Each upright of a floor-standing workshop press is held against rocking forwards and backwards by two sloping stays, one on each side, and this part is one of them. Take the 11 mm hole in the foot's vertical leg as datum: the 11 mm hole in the upright lies 207 mm inwards and 118 mm higher, and both seating faces are in one plane. The stay must push and pull with 2 kN when somebody hauls on the top of the press. The foot's floor leg lies 26 mm below the lower hole, and the mirrored stay has the space starting 28 mm inwards of the upper one. Oil and damp are usual; 12,000 are needed a year.

The two holes are √(207² + 118²) = 238.3 mm apart, and the load runs straight between them, so a flat strap is enough. I take S235, 35 x 5 mm. In compression it buckles at π² x 210,000 x 365 / 238² = 13 kN, against 2 kN. In tension the section through a hole carries 2,000 / (24 x 5) = 17 MPa.

The strap runs 15 mm past each hole centre. That leaves 9.5 mm of steel beyond the hole, while the square corners stay 3 mm above the floor leg and 6 mm short of the mirrored stay's space.

At 12,000 a year a pierce-and-crop tool pays. It makes both 11 mm holes and the square ends from strip of the finished width, with no further machining. Powder coating keeps off the damp.

CAD program (CadQuery, mm):

```python
"""Brace, lying flat: x runs along the strap, and the origin is midway between its holes, on the underside.

The bolts' places below are as on the press: Y from the middle of the upright, Z from the floor.
"""

from math import hypot
import cadquery as cq

CLEAR = {6: 6.6, 8: 9, 10: 11, 12: 13.5, 16: 17}  # clearance holes by thread
FOOT_BOLT_Y, FOOT_BOLT_Z = 28, 30
BRACE_Y, BRACE_Z = 235, 148  # lower bolt along the foot, upper bolt on the upright
BRACE_W, BRACE_T, BRACE_END = 35, 5, 15
BRACE_SPAN = hypot(BRACE_Y - FOOT_BOLT_Y, BRACE_Z - FOOT_BOLT_Z)
BRACE_HOLES = [(-BRACE_SPAN / 2, 0), (BRACE_SPAN / 2, 0)]
length = BRACE_SPAN + 2 * BRACE_END
width = BRACE_W
thickness = BRACE_T
holes = BRACE_HOLES
d = CLEAR[10]

result = (
    cq.Workplane("XY")
    .rect(length, width)
    .extrude(thickness)
    .faces(">Z")
    .workplane(origin=(0, 0, thickness))
    .pushPoints(holes)
    .hole(d)
)
```
